Beside the contacts of a circuit breaker, the polyamide case needs a shield on each side of every pole against arcs of up to 10 kA, 600,000 shields a year. In millimetres in front of the rail's face / above the rail's middle, the contact gap lies at 22 to 27 / 1.5 to 7.5, and a 7 mm wide arc runner slopes from 19.1/9 down to 2.4/-4, below which the chute's plates begin at height -7. Each shield has from 3.5 to 5.15 mm off the pole's middle plane, with 2 mm case pegs at 6.5/-3 and 24.5/7, and must keep clear of a wall at 1.95 in front of the rail, a copper strap ending at 17.6/10.4, a coil lead that occupies the space beyond 24.1 below -4, a case rib with its top at 26.4 to 27.6/-2.1, and a trip lever that sweeps to 30.5.

The arc burns within a few millimetres of the case, where polyamide would char and start to conduct. Steatite does not char. A flat plate, even in thickness but for its two peg holes, can be pressed in one stroke. It shrinks evenly in firing if the pins that form the holes move apart from the punch, so that the powder over them is pressed no harder than the rest.

At 1.5 mm thick it fits the 1.65 mm available and leaves 0.1 mm beside the runner. The peg holes open toward the case only, so the two sides of a pole need mirrored plates, 300,000 a year of each, and a die for each. The program builds the plate for the case's base, with the case's side at the bottom; the cover's is its mirror image.

The outline covers the contact gap and ends at 28 mm, clear of the trip lever. Its sloping edge follows the runner and reaches more than 1 mm behind it, which lengthens the arc's way round to the wall; the same slope clears the copper strap. A step in the lower front corner makes way for the coil lead and the rib.

The holes are 2.3 mm for 2 mm pegs. The pegs are 20.6 mm apart, where 1 % of firing error is 0.2 mm, and the holes allow 0.3 mm. At least 2.2 mm of ceramic surrounds each hole. Holes right through would leave the ends of the polyamide pegs bare to the arc: the front one reaches 1.65 mm into the contact gap, and the rear one lies below the runner, on the arc's way to the chute. The holes are therefore blind, 0.8 mm deep from the case's side, which leaves 0.7 mm of ceramic over the pegs. The case's designer is asked to shorten the pegs in base and cover from 1.35 to 0.6 mm above the plate's seat, so that they end 4.55 mm off the pole's middle plane; longer than 0.8 mm, they would hold the plate off its seat and push it toward the runner.

CAD program (build123d, mm):

```python
"""Arc side plate for the base; the cover's is its mirror image."""

from build123d import *

SHIELD = [(2.2, -6.5, 1), (21.5, -6.5, 1), (21.5, -1.8, 1), (28, -1.8, 1), (28, 10.5, 1), (18.5, 10.5, 1), (2.2, -2, 1)]
SHIELD_T = 1.5
SHIELD_PEGS = [(6.5, -3), (24.5, 7)]
PEG_HOLE_DEPTH = 0.8  # leaves 0.7 of ceramic between the pegs and the arc
CUT = Mode.SUBTRACT


def outline(corners, mode=Mode.ADD):
    """Sketches a polygon; a third number rounds that corner."""
    face = Face(Wire.make_polygon([corner[:2] for corner in map(tuple, corners)]))
    for x, y, *radius in corners:
        if any(radius):
            face = face.fillet_2d(radius[0], [face.vertices().sort_by_distance((x, y))[0]])
    add(face if face.normal_at().Z > 0 else -face, mode=mode)


def discs(centres, radius, mode=Mode.ADD):
    add([Face(Wire.make_circle(radius, Plane(origin=Vector(centre)))) for centre in centres], mode=mode)


with BuildPart() as plate:
    with BuildSketch():
        outline(SHIELD)
    extrude(amount=SHIELD_T)
    with BuildSketch():  # blind holes, from the case's side
        discs(SHIELD_PEGS, 1.15)
    extrude(amount=PEG_HOLE_DEPTH, mode=CUT)

result = plate.part
```
